The upper bearing of a rotary table, 47 mm across, stands 2.5 mm proud of the body's top face, and its outer ring must be held down against 197 N of pull or 5.3 N m of tilt, even if the ring is 0.12 mm under its width. The body offers four M5 threads, 7 mm deep, on a 55 mm circle, at 45° to its sides; the table turns just above, its underside 7 mm over the body and its 38 mm hub passing through the middle, and bolt heads beside it limit the diameter to 70 mm. The table's rim carries an angle scale that has to be read against this part from four sides, in a dry factory, on 12,000 units a year.

This is a stepped ring under a light load, about 50 N a screw in a straight pull, so it is turned from 6061 tube, drilled and anodised.

The step matters most. Its shoulder meets the bearing while the underside is still 0.15 mm off the body, so even a ring 0.12 mm too narrow gets clamped. The seat round the ring is 47.05 mm. Above it a 4 mm thick lip closes in to 40 mm, which holds the outer ring and clears the turning hub by 1 mm.

Its top stands 6.5 mm above the body, 0.5 below the table. Button-head screws fit that height: their seats are 2.8 mm deep, and the heads end just under the face. M5 x 10 screws then reach 6.3 mm into the body. At 67 mm diameter it stays clear of the bolt heads, and four fine marks on the rim serve the scale.

The part in OpenSCAD (millimetres):

```openscad
// Retainer.

$fn = 96;

HEIGHT = 40;
UPPER_BEARING = [30, 47, 9];
UPPER_BEARING_Z = 33.5;
UPPER_BEARING_TOP = UPPER_BEARING_Z + UPPER_BEARING[2];
RETAINER_D = 67;  // the outside diameter is h9
RETAINER_H = 6.5;
RETAINER_BORE = 40;
RETAINER_NIP = 0.15;  // it meets the bearing so far before the body: a ring may be 0.12 under its width
RETAINER_SCREW_R = 27.5;
RETAINER_SEAT_D = 10;
RETAINER_SEAT = 2.8;
SPIGOT_PLAY = 0.05;
MARK_D = 1.5;
TICK_DEPTH = 0.15;
CLEARANCE = 5.5;  // M5, ISO 273
eps = 0.01;

module ring_of(r, count, start = 0) {
    for (k = [0 : count - 1])
        rotate(start + 360 * k / count)
            translate([r, 0, 0])
                children();
}

// Sinks a flat-bottomed hole down from z = 0.
module hole(d, depth) {
    translate([0, 0, -depth])
        cylinder(d = d, h = depth + eps);
}

r = RETAINER_D / 2;
bore = RETAINER_BORE / 2;
seat = (UPPER_BEARING[1] + SPIGOT_PLAY) / 2;
foot = RETAINER_NIP;
ring_top = UPPER_BEARING_TOP - HEIGHT;

module retainer() {
    difference() {
        rotate_extrude($fn = 360)
            polygon([
                [seat + 0.3, foot], [r - 0.3, foot],
                [r, foot + 0.3], [r, RETAINER_H - 0.3],
                [r - 0.3, RETAINER_H], [bore + 0.3, RETAINER_H],
                [bore, RETAINER_H - 0.3], [bore, ring_top],
                [seat, ring_top], [seat, foot + 0.3]
            ]);
        translate([0, 0, RETAINER_H]) {
            ring_of(RETAINER_SCREW_R, 4, 45) {
                hole(RETAINER_SEAT_D, RETAINER_SEAT);
                hole(CLEARANCE, RETAINER_H);
            }
            ring_of(r + MARK_D / 2 - TICK_DEPTH, 4)
                hole(MARK_D, RETAINER_H);
        }
    }
}

retainer();
```
